We use the same screw drive in a press and in a hoist, so this block is needed twice per machine, four times a year. It holds the screw's fixed bearing.

Datum: the seat it stands on is z = 0, with the motor toward +z. The seat has a rough 63 mm bore and four M8 threads, at least 17 mm deep, on a 56.5 mm square. In the press it is the end of a 75 mm square profile. In the hoist it is a 20 mm plate, and the 63 mm bore is only 3.5 mm deep. The 20 mm screw comes up through the middle. The bearing is a pair of 7202, 35 mm outside and 22 mm long together.

A coupling housing follows, with a 35 mm spigot 3.2 mm long and four M5 screws on a 57 mm circle, midway between the M8 screws, that reach 10 mm past its foot. It must clamp the outer rings without play. Thrust is up to 3000 N either way.

Both thrust directions have to pass through the outer rings, so the block gives them a shoulder and the housing's spigot presses from the other side. The 35 mm bore is 25 mm deep: 22 for the bearings and 3 for the spigot. The spigot is 0.2 mm longer, so it clamps the rings before the faces meet. The shoulder leaves a 29 mm hole, and 3000 N on it is about 10 MPa. The housing's screws press harder: with all four M5 fully tight, at about 7 kN each, thrust and clamping together make about 100 MPa, well under the 275 MPa at which 6061-T6 yields.

That suits milled 6061-T6. The block is 75 mm square, like the profile, and 40 mm high.

Its own spigot is 62.7 mm, loose in the rough bore. The block is tightened with the nut run up to it, so the screw finds its own line. The M8 heads sink 25 mm deep. To clear the housing 8 mm would do; the rest lets 30 mm screws bite 15 mm into the seat. That leaves 1.75 mm of wall beside each counterbore. Four blind M5 threads take the housing.

CAD program (FreeCAD, mm):

```python
"""Bearing block."""

import math
import FreeCAD as App
import Part
from FreeCAD import Vector

PITCH = {3: 0.5, 4: 0.7, 5: 0.8, 6: 1, 8: 1.25, 10: 1.5, 12: 1.75}  # ISO 261, coarse
CLEARANCE = {3: 3.4, 4: 4.5, 5: 5.5, 6: 6.6, 8: 9, 10: 11, 12: 13.5}  # ISO 273, medium
COUNTERBORE = {4: 8, 5: 10, 6: 11, 8: 15, 10: 18, 12: 20}  # DIN 974-1
LEAD_IN = 0.5
HERE = Vector(0, 0, 0)


def about(middle, size):
    return middle - size / 2, middle + size / 2


def circle(centre, d, count=4, start=0):
    angles = [math.radians(start + 360 * k / count) for k in range(count)]
    return [centre + Vector(d / 2 * math.cos(a), d / 2 * math.sin(a), 0) for a in angles]


def square(centre, side):
    return [centre + Vector(x, y, 0) for x in about(0, side) for y in about(0, side)]


class Screws:
    """A set of cap screws. Their seats lie on the tapped face and look toward the heads; sunk is the counterbore's depth."""

    def __init__(self, d, length, seats, through, sunk=0):
        self.d, self.length, self.seats, self.through, self.sunk = d, length, seats, through, sunk
        self.grip = through - sunk
        self.bite = length - self.grip


PROFILE_W, PROFILE_BORE, TIE_SQUARE = 75, 63, 56.5  # ISO 15552, size 63
BEARING_BLOCK_H = 40
HOUSING_H = 70
HOUSING_SPIGOT = 3
BLOCK_SPIGOT, PROFILE_SPIGOT = 3, PROFILE_BORE - 0.3  # pilots in the extruded bore; the bearing block is screwed tight with the nut run up to it
THRUST_OD = 35
THRUST_W = 22
THRUST_SHOULDER = 29
THRUST_Z = BEARING_BLOCK_H - HOUSING_SPIGOT - THRUST_W
BLOCK_SCREWS = Screws(8, 30, square(HERE, TIE_SQUARE), BEARING_BLOCK_H, 25)
HOUSING_SCREWS = Screws(5, 70, circle(Vector(0, 0, BEARING_BLOCK_H), 57), HOUSING_H, 10)


def rod(d, z0, z1, seat=HERE):
    return Part.makeCylinder(d / 2, z1 - z0, seat + Vector(0, 0, z0))


def square_bar(width, corner, z0, z1):
    bar = Part.makeBox(width, width, z1 - z0, Vector(-width / 2, -width / 2, z0))
    upright = [e for e in bar.Edges if abs(e.CenterOfMass.z - (z0 + z1) / 2) < 0.01]
    return bar.makeFillet(corner, upright)


def bore(seat, d, depth, lead_in):
    """A plain hole down from seat, with a lead-in."""
    return [
        rod(d, -depth, 0, seat),
        Part.makeCone(d / 2, d / 2 + lead_in, lead_in, seat - Vector(0, 0, lead_in)),
    ]


def blind_thread(seats, d, depth):
    """Tapped holes; the core hole runs on for three pitches."""
    core, end = round(d - PITCH[d] + 0.01, 1), depth + 3 * PITCH[d]
    return [rod(d, -depth, 0, seat) for seat in seats] + [rod(core, -end, 0, seat) for seat in seats]


def tapped(screws):
    return blind_thread(screws.seats, screws.d, math.ceil(screws.bite + 1.5 * PITCH[screws.d]))


def clearance(screws):
    holes = [rod(CLEARANCE[screws.d], 0, screws.through, seat) for seat in screws.seats]
    if screws.sunk:
        holes += [rod(COUNTERBORE[screws.d], screws.grip, screws.through, seat) for seat in screws.seats]
    return holes


spigot = rod(PROFILE_SPIGOT, -BLOCK_SPIGOT, 0)
spigot = spigot.makeChamfer(LEAD_IN, [e for e in spigot.Edges if e.CenterOfMass.z < -BLOCK_SPIGOT + 0.01])
piece = square_bar(PROFILE_W, 5, 0, BEARING_BLOCK_H).fuse(spigot).removeSplitter()

holes = [rod(THRUST_SHOULDER, -BLOCK_SPIGOT - 1, BEARING_BLOCK_H + 1)]
holes += bore(Vector(0, 0, BEARING_BLOCK_H), THRUST_OD, BEARING_BLOCK_H - THRUST_Z, LEAD_IN)
holes += clearance(BLOCK_SCREWS)
holes += tapped(HOUSING_SCREWS)
for hole in holes:
    piece = piece.cut(hole)

result = piece.removeSplitter()
Part.show(result)
```
